Leaves leave a garden blower vacuum downward, through a nearly square outlet, but the bag stretches forward from there. This part hangs in the outlet and turns the stream forward into the bag. Heights are from the outlet's lower end.

1. Outlet bore: 66.4 mm fore and aft, 64.4 mm across, with rounded corners.
2. A groove runs round the bore, centred 6 mm up, 2.4 mm high and 1.2 mm deep. The outlet is in two halves that close round this part from left and right.
3. The bag leaves at least 150 mm free below the outlet.
4. It meets air with shredded leaves and grit, at up to 5 kPa.
5. With the bag off, it should hinder a hand from reaching up the outlet.
6. The supply is 150,000 a year.

The outlet's halves close round the part, so a plain flange holds it without screws. The flange is 2 mm thick and 67.9 x 66.4 mm, and lies 1 mm deep in the groove, 0.5 mm at the rear.

Below it hangs a box with 1.8 mm walls that ends about 80 mm under the outlet. Its rear wall bends forward in a 62 mm radius and becomes the floor, so leaves slide round instead of hitting a flat bottom. They leave by a window in front, about 49 mm wide and 56 mm high. A hand from below meets the closed floor, and one from the front has to turn upward.

Polypropylene is tough enough for grit and moulds thin. The box narrows downward and the window runs out through the floor's front edge. The mould can therefore part at the flange, with cavity and core shutting on each other in the window, and needs no slide. The flange has a small flat at the rear for the gate, so its stub doesn't touch the groove.

The part in CadQuery (millimetres):

```python
"""Deflector. x points to the rear, y up and z to the left; the outlet's lower end is at y = -172."""

import math
import cadquery as cq

LEAN = math.tan(math.radians(0.75))
WALL = 2.5
PLAY = 0.2
GATE_ROOM = 0.7  # over the vestige of a hidden gate, which stands up to 0.5 proud
OUTLET_X, OUTLET_L, OUTLET_W, OUTLET_R, OUTLET_END, GROOVE_Y = 177, 71.4, 69.4, 7, -172, -166
GROOVE_WALL = 1.3  # left outside the groove for the deflector's flange
CHUTE_WALL = 1.8


def outlet_section(y, d):
    """The bag outlet's section at y, d under its outer face."""
    x, z, r = OUTLET_L / 2 - d, OUTLET_W / 2 - d, OUTLET_R - d
    lean = math.atan(LEAN)
    corner = x - z * LEAN
    t = r / math.tan(math.pi / 4 + lean / 2)  # from a corner to the ends of its arc
    top, side_x, side_z = corner - t, corner + t * math.sin(lean), z - t * math.cos(lean)
    return (
        cq.Workplane("XZ", origin=(OUTLET_X, y, 0))
        .moveTo(-x, 0)
        .lineTo(-side_x, side_z)
        .tangentArcPoint((-top, z), relative=False)
        .lineTo(top, z)
        .tangentArcPoint((side_x, side_z), relative=False)
        .lineTo(x, 0)
        .lineTo(side_x, -side_z)
        .tangentArcPoint((top, -z), relative=False)
        .lineTo(-top, -z)
        .tangentArcPoint((-side_x, -side_z), relative=False)
        .close()
        .val()
    )


def outlet(stations):
    return cq.Workplane(obj=cq.Solid.makeLoft([outlet_section(*station) for station in stations], True))


def scoop(d):
    """The deflector's body: a duct whose back curves forward."""
    slope = 2 / 85
    rise = d * math.hypot(1, slope)
    top = GROOVE_Y + 1 + 8 * d
    back = (
        cq.Workplane("XY")
        .polyline([(130, top), (130, -252 + rise), (215 - d, -250 - d * slope + rise), (215 - d, top)])
        .close()
        .extrude(40, both=True)
        .edges("|Z").edges(">X").edges("<Y")
        .fillet(62 - d)
    )
    return outlet([(GROOVE_Y + 20, WALL + PLAY + d - 0.25), (-260, WALL + PLAY + d + 1.3)]).intersect(back)


flange = outlet([(GROOVE_Y + 1, GROOVE_WALL + PLAY), (GROOVE_Y - 1, GROOVE_WALL + PLAY)])

# a flat on the flange keeps the gate off the groove's floor
gate_flat = (
    cq.Workplane("XY")
    .box(10, 20, 80, centered=(False, True, True))
    .translate((OUTLET_X + OUTLET_L / 2 - GROOVE_WALL - GATE_ROOM, GROOVE_Y, 0))
)

mouth = (
    cq.Workplane("XZ", origin=(OUTLET_X - 33, OUTLET_END - 22, 0))
    .rect(14, 48)
    .workplane(offset=68)
    .rect(14, 50)
    .loft(ruled=True)
)

chute = scoop(0).union(flange).cut(gate_flat).cut(mouth).cut(scoop(CHUTE_WALL))

result = chute
```
